A floor-standing gantry rests on a rectangular frame. This part is one long side of it and carries a linear axis. Positions run along the beam from its middle.

- Three pads on top at -980, 0 and 980, each held by two M5 screws on the centre line.
- Three M8 levelling feet underneath at the same positions. Their studs stand 18 mm into the beam and need 6 mm more for adjustment.
- The pads sit 40 mm above the feet's seats.
- Cross members, 40 mm wide, butt against one side, centred at -1110 and 1110. Plates underneath join them with M8 screws at 1050 and 1110 from the middle, at both ends.
- Load: up to 170 N down from the moving bridge and 244 N along the beam.
- Loose sand lies up to the underside.
- Eight a year.

Every screw lies on the centre line of the top or the underside, so a 40 x 40 mm aluminium profile with slots for nuts takes them all without tapping. At eight a year, a catalogue section sawn to length needs no tooling.

Only the top and bottom slots are open. Nothing fastens to the sides, so they keep a 2 mm skin, which leaves no groove for sand.

The length is 2 x 1110 + 40 = 2260 mm, which brings the ends flush with the cross members' outer faces.

The only machining is three 9 mm holes from below, under the pads. They are 24 mm deep: 18 mm for the stud and 6 mm for levelling. With each foot directly under a pad, the axis load passes straight down and hardly bends the beam.

CAD program (build123d, mm):

```python
"""Base beam."""

from build123d import *

CLEAR = {3: 3.4, 4: 4.5, 5: 5.5, 6: 6.6, 8: 9}
BEAM = 40  # catalogue profile 40 x 40, slot 8, sawn from mill lengths
BEAM_SLOT, BEAM_LIP, BEAM_CORE, BEAM_R = 8.2, 4.5, 6.8, 3
FOOT_HOLE = 24
CROSS_X = 1110
BEAM_L = 2 * CROSS_X + BEAM
PAD_XS = (-980, 0, 980)
UP = (0, 0, 1)
DOWN = (0, 0, -1)
RIGHT = (1, 0, 0)
BACK = (0, 1, 0)
HANGING = (Align.CENTER, Align.CENTER, Align.MAX)


def at(point, way=UP, x=None):
    """A place whose z axis points along way."""
    return Location(Plane(origin=point, z_dir=way, x_dir=x or (BACK if way[0] else RIGHT)))


def outline(corners):
    """A face through corners (x, y), or (x, y, radius) where they are rounded."""
    area = sum(a[0] * b[1] - a[1] * b[0] for a, b in zip(corners, corners[1:] + corners[:1]))
    with BuildSketch() as face:
        Polygon(*[c[:2] for c in corners[::1 if area > 0 else -1]], align=None)
        for x, y, radius in (c for c in corners if len(c) == 3):
            fillet(face.vertices().sort_by_distance((x, y, 0))[0], radius)
    return face.sketch


def both_halves(corners):
    """The right half of an outline, and its mirror image."""
    return corners + [(-c[0], *c[1:]) for c in reversed(corners)]


def drill(places, d, depth):
    with Locations(*places):
        Cylinder(d / 2, depth, align=HANGING, mode=Mode.SUBTRACT)


def foot_holes(xs):
    return [at((x, 0, -BEAM / 2), DOWN) for x in xs]


def beam_section(open_sides):
    """40 x 40 slot 8 profile; a closed side has a skin over its slot."""
    top = BEAM / 2
    room = [(10, top - BEAM_LIP), (10, 13), (4.8, 7.8)]
    with BuildSketch() as section:
        RectangleRounded(BEAM, BEAM, BEAM_R)
        Circle(BEAM_CORE / 2, mode=Mode.SUBTRACT)
        with GridLocations(30, 30, 2, 2):
            Rectangle(5, 5, mode=Mode.SUBTRACT)
        for angle in (0, 90, 180, 270):
            mouth = [(BEAM_SLOT / 2, top if angle in open_sides else top - 2), (BEAM_SLOT / 2, top - BEAM_LIP)]
            add(outline(both_halves(mouth + room)), rotation=angle, mode=Mode.SUBTRACT)
    return section.sketch


with BuildPart() as beam:
    extrude(Plane.YZ * beam_section((0, 180)), BEAM_L / 2, both=True)
    drill(foot_holes(PAD_XS), CLEAR[8], FOOT_HOLE)

result = beam.part
```
